At the outlet of a screw feeder a small slide moves single screws to the pickup point, and this part holds its guide and one side of the plate above. From the shelf's top, the shelf's edge next to the work area and the pickup's centre line: M3 screws come up through the shelf 4 mm from the edge, 58 mm ahead and 15 mm behind the line, and others come down at the same points through a top plate whose underside is 69 mm up; the guide, 10 mm high with its carriage, is 55 mm long, centred 32 mm ahead and 52 mm up with M3 screws 20 mm apart, and the arm it carries has its face 18 mm from the edge; a cross plate begins 27 mm behind. An air cylinder pushes the slide with 45 N; 600 are needed a year.

The guide needs a flat, upright seat, and the forces are small, so this is a plain wall milled from 6061-T6 plate.

Its thickness follows from the arm: 18 mm from the edge, less 10 mm of guide, leaves 8 mm. The outer face is then flush with the shelf's edge, so the wall does not stand into the work area. 8 mm also gives the guide's M3 screws over two diameters of thread, right through the wall.

The wall is 69 mm high and 97 mm long, from 70 mm ahead of the pickup's line to 27 mm behind it, where it meets the cross plate. The guide's 55 mm lie fully on it.

M3 threads 9 mm deep in the top and bottom edges take the plate above and the shelf's screws. They are in the middle of the thickness, with 2.5 mm of wall each side. If the cylinder's 45 N all tipped the wall, the foot screws, 73 mm apart, would see 45 x 52 / 73 = 32 N.

CAD program (CadQuery, mm):

```python
"""Gate wall. z = 0 is the shelf's top and y = 0 the pickup's line, with -y ahead; the shelf's edge is at x = -262."""

import cadquery as cq

PITCH = {3: 0.5, 4: 0.7, 5: 0.8, 8: 1.25, 10: 1.5}

SHUTTLE_STROKE = 10
SHELF_X = (-526, -262)
GATE_T, GATE_X, GATE_Y, GATE_H = 8, (-312, SHELF_X[1]), (-70, 35), 69
GATE_WALL_HOLES = [(GATE_X[1] - GATE_T / 2, y) for y in (-58, 15)]
SHUTTLE_ARM_Y = -27
GATE_GUIDE_Z = 52
GATE_RAIL_AT = (GATE_X[1] - GATE_T, SHUTTLE_ARM_Y - SHUTTLE_STROKE / 2, GATE_GUIDE_Z)


def tapped_blind(body, points, m, depth):
    """Tapped holes into both the top and the bottom of the wall."""
    for d, deep in ((m, depth), (m - PITCH[m], depth + 2 * PITCH[m])):
        holes = cq.Workplane("XY").pushPoints(points).circle(d / 2).extrude(deep)
        body = body.cut(holes).cut(holes.translate((0, 0, GATE_H - deep)))
    return body


wall = cq.Workplane("XY", origin=(GATE_X[1] - GATE_T, GATE_Y[0], 0)).box(
    GATE_T, GATE_Y[1] - GATE_T - GATE_Y[0], GATE_H, centered=False
)
wall = tapped_blind(wall, GATE_WALL_HOLES, 3, 9)

rail_holes = (
    cq.Workplane("YZ", origin=GATE_RAIL_AT)
    .rarray(20, 1, 3, 1)
    .circle(3 / 2)
    .extrude(GATE_T)
)

result = wall.cut(rail_holes)
```
